The job is the outboard toothed disc of a track sprocket. The track has a 9.4 mm pitch and is driven on 4 mm barrels round its pins; one turn must draw in 141 mm. Each link has a window 2.8 mm wide for the tooth, from 10.6 to 13.4 mm off the track's middle, and leaves 2.1 mm beyond the pin line for the tip. The disc's inboard face lies 11 mm off the middle, against four M3 spacers at 8 mm radius, 90° apart.

An inboard disc with the same teeth shares the load. It has a 2 mm hole 15 mm from the axis, under a tooth gap and midway between two spacers. The teeth of both must line up. Track pull is at most 20 N for the pair. Needed: 1,000 a year, for dusty indoor floors.

141 mm a turn at 9.4 mm pitch means 15 teeth, on a pitch radius of 22.6 mm. The window is 2.8 mm wide, so I take 1.9 mm sheet, which leaves 0.4 mm inboard and 0.5 mm outboard.

A tooth outline in thin sheet is a plain laser cut. The material is aluminium 5052-H32, tumbled to round the tooth edges, then anodised. At 10 N a disc, strength does not decide anything.

The seats have 2.1 mm radius for the barrels of 2 mm radius, with flanks opening at 35° so links leave freely. Tips end at 24 mm radius, 0.2 mm short of the link's floor, and their corners are rounded 0.8 mm.

The four 3.2 mm screw holes would let the disc go on in four positions. A quarter turn is 3¾ teeth, so only one of them is right. A 2 mm hole to match the inboard disc's lets a pin line them up. No centre bore is needed.

The part in CadQuery (millimetres):

```python
"""Outer sprocket disc."""

from math import cos, hypot, pi, radians, sin
import cadquery as cq

SHEET = 1.9
M3_CLOSE = 3.2
TEETH, TOOTH_TIP_R, TOOTH_FLANK, SEAT_R = 15, 24, 35, 2.1
SPROCKET_SCREW_R = 8
SPROCKET_SCREW_ANGLES = (45, 135, 225, 315)
INDEX_R = 15
PITCH = 9.4
PITCH_R = PITCH / 2 / sin(pi / TEETH)


def polar(r, angle, about=(0, 0)):
    return about[0] + r * cos(radians(angle)), about[1] + r * sin(radians(angle))


def is_tooth_corner(edge):
    c = edge.Center()
    return abs(hypot(c.x, c.y) - TOOTH_TIP_R) < 1e-3 and abs(c.y) > 1e-3


flank = radians(TOOTH_FLANK)
touch = (-SEAT_R * sin(flank), SEAT_R * cos(flank))
mouth = polar(3.5, TOOTH_FLANK, touch)
gap = (
    cq.Workplane("XY")
    .moveTo(mouth[0], -mouth[1])
    .lineTo(touch[0], -touch[1])
    .threePointArc((-SEAT_R, 0), touch)
    .lineTo(*mouth)
    .close()
    .extrude(SHEET)
)
gaps = (
    cq.Workplane("XY")
    .polarArray(PITCH_R, 180 / TEETH, 360, TEETH)
    .eachpoint(lambda loc: gap.val().moved(loc))
)

disc = cq.Workplane("XY").circle(TOOTH_TIP_R).extrude(SHEET).cut(gaps)
disc = disc.edges("|Z").filter(is_tooth_corner).fillet(0.8)
disc = (
    disc.faces(">Z")
    .workplane(origin=(0, 0, 0))
    .pushPoints([polar(SPROCKET_SCREW_R, a) for a in SPROCKET_SCREW_ANGLES])
    .hole(M3_CLOSE)
)
disc = (
    disc.faces(">Z")
    .workplane(origin=(0, 0, 0))
    .pushPoints([(-INDEX_R, 0)])
    .hole(2)  # index hole that lines the teeth up
)

result = disc
```
